A robot's battery slides forward into its back between two of these, one on each side. The pack is 138 mm wide and 78 mm high and weighs about 2.6 kg. Taking the rear face of the front bulkhead and the middle of the pack as datum, that bulkhead has M3 threads 61.9 mm to each side, 30 mm above and below the middle. A stop block 4 mm thick under the screw heads shares these screws. The rear bulkhead, 86 to 91 mm back, has an opening of 142.6 x 82.6 mm for both guides. On each side of the pack a sprung barb 24 mm high, centred 14 mm below the middle, stands 2.2 mm proud; its holding face is 131 mm back when latched. The guide must hold the barb when the robot falls on its back. We need 600 a year, and one part should serve both sides.

A thin channel that wraps the pack's side is sheet work: 1.5 mm 5052-H32, laser cut, with two lips and a foot bent up at an inside radius of 1.5 mm. This alloy takes that bend without cracking.

The channel is 81.8 mm high outside, so the pack has 0.4 mm of play above and below, and its lips reach 13 mm in over the pack. It runs 139 mm back from the front bulkhead. Where it passes the rear bulkhead it has 0.4 mm all round, so that plate supports it when the pack pushes sideways.

The foot lies flat on the front bulkhead with two clearance holes. The corners between foot and lips are cut back 4.5 mm, so the three bends don't meet.

The latch window is 12 x 58 mm, its rear edge 131 mm back. The barb sits below the middle, but the window is centred and tall enough for it either way up. That makes left and right the same part.

The model, in CadQuery:

```python
"""Battery guide. One on each side of the pack; x runs back from the front bulkhead, y = 0 is the pack's middle height,
and z runs in toward the pack from the guide's outer face, 70.9 mm to the side of the pack's middle"""

import cadquery as cq

CLEARANCE = {2: 2.4, 2.5: 2.9, 3: 3.4, 4: 4.5, 5: 5.5}

BULKHEAD_X = 43
BATTERY_H = 78
BAY_X, BAY_PLAY, BAY_WALL, BAY_CORNER = -96, 0.4, 1.5, 4.5
BAY_H = BATTERY_H + 2 * (BAY_PLAY + BAY_WALL)
BAY_DEPTH = BULKHEAD_X - BAY_X
BAY_LIP = 15
LATCH_X = -88
CATCH = (12, 58, 1, (BULKHEAD_X - LATCH_X - 6, 0))
BAY_SCREWS = [(y, 9) for y in (-30, 30)]

t = BAY_WALL
side = BAY_H / 2
front_side = side - BAY_CORNER

# A sheet that is bent up on both sides, with an inner radius of its thickness
channel = (
    cq.Workplane("YZ", origin=(BAY_CORNER, 0, 0))
    .moveTo(-side, BAY_LIP)
    .lineTo(-side, 2 * t)
    .tangentArcPoint((-side + 2 * t, 0), relative=False)
    .lineTo(side - 2 * t, 0)
    .tangentArcPoint((side, 2 * t), relative=False)
    .lineTo(side, BAY_LIP)
    .lineTo(side - t, BAY_LIP)
    .lineTo(side - t, 2 * t)
    .tangentArcPoint((side - 2 * t, t), relative=False)
    .lineTo(-side + 2 * t, t)
    .tangentArcPoint((-side + t, 2 * t), relative=False)
    .lineTo(-side + t, BAY_LIP)
    .close()
    .extrude(BAY_DEPTH - BAY_CORNER)
)

# The front flange, bent up between the open corners
front = (
    cq.Workplane("XZ", origin=(0, front_side, 0))
    .moveTo(0, BAY_LIP)
    .lineTo(0, 2 * t)
    .tangentArcPoint((2 * t, 0), relative=False)
    .lineTo(BAY_CORNER, 0)
    .lineTo(BAY_CORNER, t)
    .lineTo(2 * t, t)
    .tangentArcPoint((t, 2 * t), relative=False)
    .lineTo(t, BAY_LIP)
    .close()
    .extrude(2 * front_side)
)

# the latch catches here
width, height, radius, centre = CATCH
catch = (
    cq.Workplane("XY")
    .center(*centre)
    .rect(width, height)
    .extrude(t)
    .edges("|Z")
    .fillet(radius)
)

screw_holes = (
    cq.Workplane("YZ")
    .pushPoints(BAY_SCREWS)
    .circle(CLEARANCE[3] / 2)
    .extrude(BAY_WALL + 4)
)

result = channel.union(front).cut(catch).cut(screw_holes)
```
